- Housing of an electric actuator with 200 mm stroke. Datum: screw axis, and front face z = 0.
- Front plug: 26 mm diameter, z 4 to 22, kept in by a DIN 472 ring.
- Inside slides a 22.6 mm ring with keys above and below, 4 mm wide, 25 mm over both; it puts 0.14 N m on them.
- Bearing housing: 26 mm spigot seated at z 274, M27 x 1 from z 282 to the rear face at 288.
- Guide block, 18 mm below the axis: M4 at x ±11.5, z 15 and 67; 3 mm pins at (11.5, 27) and (-11.5, 55). Rear support: M4 at x ±11.5, z 250.
- End faces: M4 front, M3 rear, on 25.5 mm squares.
- 4 mm round switches lie along both sides.
- 100 cm³/s of air leaves through a 6 x 1.5 mm filter disc.
- Room: 36 mm wide in the guide block's channel, z 0 to 82, and 55 mm wide behind it; 18 mm above the axis behind z 188.
- 3,000 a year.

Nearly everything here runs the full length, so I extrude it in 6063 and anodise it. The profile carries a 23 mm bore, two keyways 4.4 mm wide, two 4.2 mm switch grooves, four 7 mm lobes for the end screws and two feet.

The keyways span 25.4 mm. That clears the keys by 0.4 mm and stays inside the 26 mm seats, which are therefore bored clean all round. The front seat is 22 mm deep, with the ring's groove just ahead of the plug. The rear seat ends in a relief and the M27 thread. Between that relief and the switch grooves the wall is down to 0.95 mm.

The feet get 0.3 mm of extra stock and are milled flat, because screws pulling down a cambered foot would bend the guide block. The air leaves by a 4 mm hole under the lower keyway at z 266, ahead of the bearings, with a 5.8 mm seat that grips the filter.

CAD program (CadQuery, mm):

```python
"""Body."""

import cadquery as cq

DOWEL_FIT = 0.02
LEAD_IN = 0.5
PITCH = {2: 0.4, 2.5: 0.45, 3: 0.5, 4: 0.7, 5: 0.8}
RUN_OUT = 2  # pitches drilled beyond a thread
POINT = 0.3  # height of a drill's point, in diameters


def grid(across, along, middle=0):
    """The four corners of a hole pattern."""
    return [(i * across / 2, middle + j * along / 2) for i, j in ((-1, -1), (1, -1), (1, 1), (-1, 1))]


def shaft(d, z0, z1, c0=0, c1=0):
    """One diameter of a turned outline, chamfered by c0 and c1 at its ends."""
    return [(d - 2 * c0, z0)] * bool(c0) + [(d, z0 + c0), (d, z1 - c1)] + [(d - 2 * c1, z1)] * bool(c1)


def bore(d, z0, z1, c0=0, c1=0):
    """One diameter of a bored outline, with lead-ins c0 and c1."""
    return [(2 * d - size, z) for size, z in shaft(d, z0, z1, c0, c1)]


BODY_L, BODY_W, BODY_FOOT = 288, 34, 18
BARREL_D, BARREL_FLATS, PROFILE_R = 31, 30.6, 0.5
LOBE_PITCH, LOBE_D, LOBE_NECK = 25.5, 7, 27.4
FOOT = [(6.2, -13), (7.5, -BODY_FOOT), (14.5, -BODY_FOOT), (15.8, -13.5), (12, -9)]
SWITCH_AT, SWITCH_D, SWITCH_MOUTH, SWITCH_WALL = (14.6, -8), 4.2, 3, 1.2  # grooves for 4 mm round switches
SWITCH_GROOVES = [(side * SWITCH_AT[0], SWITCH_AT[1]) for side in (-1, 1)]
BODY_BORE, KEYWAY_W, KEYWAY_SPAN = 23, 4.4, 25.4
SEAT_D, FRONT_SEAT, REAR_SEAT = 26, 22, 14
ROD_COVER_X = 4
HOUSING_THREAD, HOUSING_PITCH, REAR_THREAD_L = 27, 1, 6  # the bearing housing screws into the rear seat, down onto its floor
REAR_THREAD_X = BODY_L - REAR_THREAD_L
REAR_RELIEF = (HOUSING_THREAD + 0.2, REAR_THREAD_X - 2 * HOUSING_PITCH, REAR_THREAD_X)
BREATHER_X = 266
BREATHER_D = 4
FILTER_SEAT = (5.8, 1.8)
CLIP_GROOVE_D = 27.2
CLIP_GROOVE_W = 1.3
LOBES = grid(LOBE_PITCH, LOBE_PITCH)
FRONT_TAP = (4, 7)  # thread and depth
REAR_TAP, FOOT_TAP = (3, 7.5), (4, 6.1)
FOOT_PITCH, SUPPORT_X = 23, 250
FOOT_SCREWS = grid(FOOT_PITCH, 52, 41)
SUPPORT_HOLES = [(-FOOT_PITCH / 2, SUPPORT_X), (FOOT_PITCH / 2, SUPPORT_X)]  # for an optional rear support
FOOT_DOWELS = [(FOOT_PITCH / 2, 27), (-FOOT_PITCH / 2, 55)]
DOWEL_D = 3
DOWEL_HOLE = 3.2
HOUSING_X = BODY_L - REAR_SEAT


def turned(outside):
    """A solid turned about Z from its outline of diameters and heights."""
    outline = outside + [(0, outside[-1][1]), (0, outside[0][1])]
    points = list(dict.fromkeys((round(d / 2, 4), round(z, 4)) for d, z in outline))
    return cq.Workplane("XZ").polyline(points).close().revolve(360, (0, 0, 0), (0, 1, 0))


def drilled(d, depth):
    """Start of a drilled hole's outline: its point, up to the full diameter at depth below z = 0."""
    return [(0, -depth - POINT * d), (d, -depth)]


def tapped_hole(d, depth):
    core = d - PITCH[d]
    return turned(drilled(core, depth + RUN_OUT * PITCH[d]) + [(core, -depth)] + shaft(d, -depth, 0))


def reamed_hole(d, depth):
    pilot = round(d - 0.2, 1)
    return turned(drilled(pilot, depth + 0.5) + [(pilot, -depth)] + shaft(d, -depth, 0))


def facing_front(z, points, hole):
    """Holes in a face at z that looks toward -z."""
    return facing_back(z, points, hole.rotate((0, 0, 0), (1, 0, 0), 180))


def facing_back(z, points, hole):
    return cq.Workplane("XY", origin=(0, 0, z)).pushPoints(points).eachpoint(hole.val(), True)


def facing_down(y, points, hole):
    return cq.Workplane("XZ", origin=(0, y, 0)).pushPoints(points).eachpoint(hole.val(), True)


def body_section():
    left_foot = [(-x, y) for x, y in FOOT[::-1]]
    return (
        cq.Sketch()
        .circle(BARREL_D / 2)
        .push([(0, (BARREL_FLATS - BODY_W) / 2)])
        .rect(BARREL_FLATS, BODY_W, mode="i")
        .push([(0, -LOBE_PITCH / 4)])
        .rect(BARREL_FLATS, LOBE_PITCH / 2)
        .push([(0, LOBE_NECK / 4)])
        .rect(LOBE_NECK, LOBE_NECK / 2)
        .push(LOBES)
        .circle(LOBE_D / 2)
        .reset()
        .polygon(FOOT + FOOT[:1])
        .polygon(left_foot + left_foot[:1])
        .push(SWITCH_GROOVES)
        .circle(SWITCH_D / 2 + SWITCH_WALL)
        .circle(SWITCH_D / 2, mode="s")
        .push([(side * BODY_W / 2, SWITCH_AT[1]) for side in (-1, 1)])
        .rect(SWITCH_D, SWITCH_MOUTH, mode="s")
        .reset()
        .rect(BODY_W, 2 * BODY_W, mode="i")
        .clean()
        .reset()
        .vertices()
        .filter(
            lambda v: (v.Center().y > LOBE_D and abs(v.Center().x) > LOBE_D)
            or (v.Center().y < -LOBE_PITCH / 2 and abs(v.Center().x) < SWITCH_AT[0])
        )
        .fillet(PROFILE_R)
        .reset()
    )


def bore_section():
    """The bore with its two keyways."""
    return (
        cq.Sketch()
        .rect(KEYWAY_W, KEYWAY_SPAN)
        .vertices()
        .fillet(PROFILE_R)
        .reset()
        .circle(BODY_BORE / 2)
        .clean()
        .reset()
        .vertices()
        .filter(lambda v: abs(v.Center().x) < KEYWAY_W and abs(v.Center().y) < BODY_BORE / 2)
        .fillet(PROFILE_R)
        .reset()
    )


breather = turned(shaft(BREATHER_D, -BARREL_D / 2, -FILTER_SEAT[1]) + shaft(FILTER_SEAT[0], -FILTER_SEAT[1], 0))

body = (
    cq.Workplane("XY")
    .placeSketch(body_section())
    .extrude(BODY_L)
    .cut(cq.Workplane("XY").placeSketch(bore_section()).extrude(BODY_L))
    .cut(turned(bore(SEAT_D, 0, FRONT_SEAT, LEAD_IN)))
    .cut(turned(bore(CLIP_GROOVE_D, ROD_COVER_X - CLIP_GROOVE_W, ROD_COVER_X)))
    .cut(turned(bore(SEAT_D, HOUSING_X, REAR_RELIEF[1]) + bore(*REAR_RELIEF) + bore(HOUSING_THREAD, REAR_THREAD_X, BODY_L)))
    .cut(facing_down(-BARREL_D / 2, [(0, BREATHER_X)], breather))
    .cut(facing_front(0, LOBES, tapped_hole(*FRONT_TAP)))
    .cut(facing_back(BODY_L, LOBES, tapped_hole(*REAR_TAP)))
    .cut(facing_down(-BODY_FOOT, FOOT_SCREWS + SUPPORT_HOLES, tapped_hole(*FOOT_TAP)))
    .cut(facing_down(-BODY_FOOT, FOOT_DOWELS, reamed_hole(DOWEL_D + DOWEL_FIT, DOWEL_HOLE)))
)

result = body
```
